This is the cylinder half of a pneumatic gripper's body, 300 a year. Datum: centre of the base, z up.

- Robot adapter below: three M10 screws at radius 75 (30°, 150°, 270°), or M8 from above through the same holes; 6 mm pins at radius 75 (0°, 180°); air outlets at x ±22.5, y −71.5, used in place of the side fittings; otherwise M5 plugs close the holes there.
- Upper housing: joint at z 27, with a 137 mm recess up to z 37.4. Six M6 screws at radius 78, 20° either side of 90°, 210° and 330°; a 5 mm dowel at radius 78, 90°; an air hole at x 22.5, y −71.5. Its flats lie at 83.5 (30°, 150°, 270°), its arm ends at 88.5.
- Piston: 130 mm bore, underside at z 6.3 when down. Its seal travels from z 14.7 to 33.8.
- G1/8 fittings on the 270° flat: x −22.5, z 8.5 feeds below the piston; x 22.5, z 17.5 feeds the air hole.
- 8 mm sensors enter from outside at radius 80 (210°, 330°); 4 mm switches lie 2.8 inside the 30° flat, 25 and 32 clockwise of its middle.

Pressure: 8 bar.

The seal's travel crosses the joint at z 27, so the cylinder wall has to continue above it. I carry it on as a collar to z 37. At 136.9 mm outside it also centres the upper housing, and an O-ring groove round it seals the joint.

The piston's lowest position leaves little height for the floor. It is 6 mm thick, and as a clamped plate at 8 bar it sees 0.75 × 0.8 × 65² / 6² = 70 MPa at the edge. That calls for 7075-T6 and an R2 corner. The floor bulges by about 0.2 mm, so the base is relieved 0.3 mm deep under it and only the outer ring meets the adapter.

Base and cylinder are turned from bar; flats, ports, sensor ways and holes are milled. Hard anodising gives the seal a hard wall to run on. A 20° lead-in at the collar's mouth lets the piston's seal enter uncut.

CAD program (CadQuery, mm):

```python
"""Lower housing. The cylinder. Origin: the middle of the base."""

from math import cos, radians, sin, tan
import cadquery as cq

BODY_D = 185
FLAT_R = 83.5
ARM_END_R = 88.5
JAW_ANGLES = (90, 210, 330)
FLAT_ANGLES = (30, 150, 270)
JOINT_Z = 27
SEAM_CHAMFER = 0.2
PITCH = {4: 0.7, 5: 0.8, 6: 1, 8: 1.25, 10: 1.5, 12: 1.75}
CORE = {4: 3.3, 5: 4.2, 6: 5, 8: 6.8, 10: 8.5, 12: 10.2}
RUN_OUT = 2
DRILL_POINT = 118
LEAD = 0.5
THREAD_LEAD = 0.2
MOUNT_R = 75
MOUNT_THREAD, MOUNT_THREAD_DEPTH = 10, 15
LOCATE_D, LOCATE_DEPTH, LOCATE_ANGLES = 6, 10, (0, 180)
BORE_D = 130
FLOOR_Z, BORE_FILLET = 6.3, 2
RELIEF = 0.3  # in the base, as wide as the bore: the floor bulges 0.2 at 8 bar and stays off the adapter
COLLAR_D, COLLAR_Z = 137, 37
BORE_LEAD, SEAL_LEAD_ANGLE = 2, 20
HOUSING_SCREW_R = 78
HOUSING_SCREW_SPREAD = 20
HOUSING_SCREW_CLEAR = 6.6
HOUSING_SEAT_D = 11
HOUSING_SEAT_DEPTH = 8
DOWEL_D = 5
DOWEL_R = 78
DOWEL_ANGLE = 90
DOWEL_SET = 7
PIN_PRESS = 0.02
COATED_PLAY = 0.1  # between the collar and the upper housing's recess, both anodised
COLLAR_GROOVE = (133.8, 2.7)
COLLAR_RING_Z = 33
RISER_SEAT = (8, 1.2)
PORT_X = 22.5
OPEN_PORT_Z, CLOSE_PORT_Z = 8.5, 17.5
PORT_D = 9.728
PORT_CORE = 8.8
PORT_MOUTH = 10.4
PORT_THREAD_DEPTH, PORT_DEPTH = 9, 15
AIR_D = 4
INLET_DEPTH = 25.5
RISER_Y = -71.5
PLUG = 5
PLUG_THREAD_DEPTH = 6.5
SENSOR_ANGLES = JAW_ANGLES[1:]
SENSOR_SLOT_W = 10.5
SENSOR_R = 80
SWITCH_D, SWITCH_MOUTH, SWITCH_R, SWITCH_ANGLE, SWITCH_T = 4.2, 3, 80.7, 30, (-25, -32)
HOUSING_SCREW_ANGLES = [a + side * HOUSING_SCREW_SPREAD for a in JAW_ANGLES for side in (-1, 1)]
BORE_LEAD_R = BORE_LEAD * tan(radians(SEAL_LEAD_ANGLE))


def polar(r, angle, t=0):
    """The point r along a direction and t to its left."""
    a = radians(angle)
    return r * cos(a) - t * sin(a), r * sin(a) + t * cos(a)


def from_above(x, y, z):
    return cq.Location((x, y, z))


def from_below(x, y, z):
    return cq.Location((x, y, z), (1, 0, 0), 180)


def from_outside(r, angle, z, t=0):
    """A place on an upright face, with its z axis pointing out of it."""
    return cq.Plane(origin=(*polar(r, angle, t), z), xDir=(0, 0, 1), normal=(*polar(1, angle), 0)).location


def placed(tool, *places):
    """A copy of the tool at each place."""
    return cq.Workplane().newObject([tool.val().moved(place) for place in places])


def turned(profile):
    """The solid that a closed list of (radius, z) sweeps about z."""
    return cq.Workplane("XZ").polyline(profile).close().revolve(360, (0, 0, 0), (0, 1, 0))


def point_length(d):
    return d / 2 / tan(radians(DRILL_POINT / 2))


def hole(d, depth, lead=0, flat=False):
    """A hole down from z = 0, with a chamfer at its mouth and the drill's point or a flat floor."""
    mouth = [(d / 2 + lead, 0), (d / 2, -lead)] if lead else [(d / 2, 0)]
    return turned([(0, 0), *mouth, (d / 2, -depth), (0, -depth - (0 if flat else point_length(d)))])


def core_depth(size, depth):
    return depth + RUN_OUT * PITCH[size]


def tapped(size, depth, drilled=None):
    """A tapped hole down from z = 0, in a core hole that runs deeper."""
    return hole(size, depth, THREAD_LEAD, flat=True).union(hole(CORE[size], drilled or core_depth(size, depth)))


def reamed(d, depth, lead=LEAD):
    """A blind pin hole, in a pilot hole that runs deeper."""
    return hole(d, depth, lead, flat=True).union(hole(pilot(d), depth + 1))


def pilot(d):
    return round(d) - 0.2


def switch_grooves():
    places = [(SWITCH_R, t) for t in SWITCH_T]
    return (
        cq.Workplane()
        .pushPoints(places)
        .circle(SWITCH_D / 2)
        .extrude(JOINT_Z)
        .union(
            cq.Workplane()
            .pushPoints(places)
            .rect(SWITCH_D, SWITCH_MOUTH, centered=(False, True))
            .extrude(JOINT_Z)
        )
        .rotate((0, 0, 0), (0, 0, 1), SWITCH_ANGLE)
    )


def open_slots(width, r, angles):
    """Round-ended slots from radius r out through the body."""
    length = BODY_D / 2
    slot = cq.Workplane().center(r + length / 2, 0).slot2D(length + width, width).extrude(JOINT_Z)
    return placed(slot, *[cq.Location((0, 0, 0), (0, 0, 1), a) for a in angles])


def groove(z, width, root_d, out_d):
    """The ring that an O-ring's groove takes away."""
    return turned([(root_d / 2, z - width / 2), (out_d / 2, z - width / 2), (out_d / 2, z + width / 2), (root_d / 2, z + width / 2)])


def triangle(r, angles):
    """The triangular block whose sides lie r from the centre and face these angles."""
    return cq.Workplane().polygon(3, 4 * r).extrude(JOINT_Z).rotate((0, 0, 0), (0, 0, 1), angles[0] + 60)


bore, collar = BORE_D / 2, (COLLAR_D - COATED_PLAY) / 2

# The round body with three flats and three arm ends
housing = (
    cq.Workplane()
    .circle(BODY_D / 2)
    .extrude(JOINT_Z)
    .intersect(triangle(FLAT_R, FLAT_ANGLES))
    .intersect(triangle(ARM_END_R, JAW_ANGLES))
    .faces("|Z")
    .edges()
    .chamfer(SEAM_CHAMFER)
)

# Collar and cylinder, each with a lead-in for its O-ring
housing = (
    housing
    .union(turned([(0, JOINT_Z), (collar, JOINT_Z), (collar, COLLAR_Z - LEAD), (collar - LEAD, COLLAR_Z), (0, COLLAR_Z)]))
    .cut(groove(COLLAR_RING_Z, COLLAR_GROOVE[1], COLLAR_GROOVE[0], COLLAR_D))
    .cut(turned([(0, FLOOR_Z), (bore, FLOOR_Z), (bore, COLLAR_Z - BORE_LEAD), (bore + BORE_LEAD_R, COLLAR_Z), (0, COLLAR_Z)]))
    .edges(cq.selectors.NearestToPointSelector((0, 0, FLOOR_Z)))
    .fillet(BORE_FILLET)
)

# Ways for the sensors
housing = housing.cut(open_slots(SENSOR_SLOT_W, SENSOR_R, SENSOR_ANGLES)).cut(switch_grooves())

# Mounting face, relieved under the floor
mounts = [from_below(*polar(MOUNT_R, a), 0) for a in FLAT_ANGLES]
locators = [from_below(*polar(MOUNT_R, a), 0) for a in LOCATE_ANGLES]
housing = (
    housing
    .cut(turned([(0, 0), (bore + RELIEF, 0), (bore, RELIEF), (0, RELIEF)]))
    .cut(placed(tapped(MOUNT_THREAD, MOUNT_THREAD_DEPTH, JOINT_Z), *mounts))
    .cut(placed(reamed(LOCATE_D, LOCATE_DEPTH), *locators))
)

# Screws and dowel to the upper housing
screws = [from_below(*polar(HOUSING_SCREW_R, a), 0) for a in HOUSING_SCREW_ANGLES]
housing = (
    housing
    .cut(placed(hole(HOUSING_SCREW_CLEAR, JOINT_Z), *screws))
    .cut(placed(hole(HOUSING_SEAT_D, HOUSING_SEAT_DEPTH, flat=True), *screws))
    .cut(placed(reamed(DOWEL_D - PIN_PRESS, DOWEL_SET), from_above(*polar(DOWEL_R, DOWEL_ANGLE), JOINT_Z)))
)

# Side ports; the left one leads under the piston and opens the jaws
open_port = from_outside(FLAT_R, 270, OPEN_PORT_Z, -PORT_X)
close_port = from_outside(FLAT_R, 270, CLOSE_PORT_Z, PORT_X)
housing = (
    housing
    .cut(placed(hole(PORT_D, PORT_THREAD_DEPTH, (PORT_MOUTH - PORT_D) / 2, flat=True), open_port, close_port))
    .cut(placed(hole(PORT_CORE, PORT_DEPTH, flat=True), open_port, close_port))
    .cut(placed(hole(AIR_D, INLET_DEPTH), open_port))
)

# Base ports; the right one goes on as the riser to the room above the piston
housing = (
    housing
    .cut(placed(tapped(PLUG, PLUG_THREAD_DEPTH), from_below(-PORT_X, RISER_Y, 0)))
    .cut(placed(tapped(PLUG, PLUG_THREAD_DEPTH, JOINT_Z), from_below(PORT_X, RISER_Y, 0)))
    .cut(placed(hole(*RISER_SEAT, flat=True), from_above(PORT_X, RISER_Y, JOINT_Z)))
)

result = housing
```
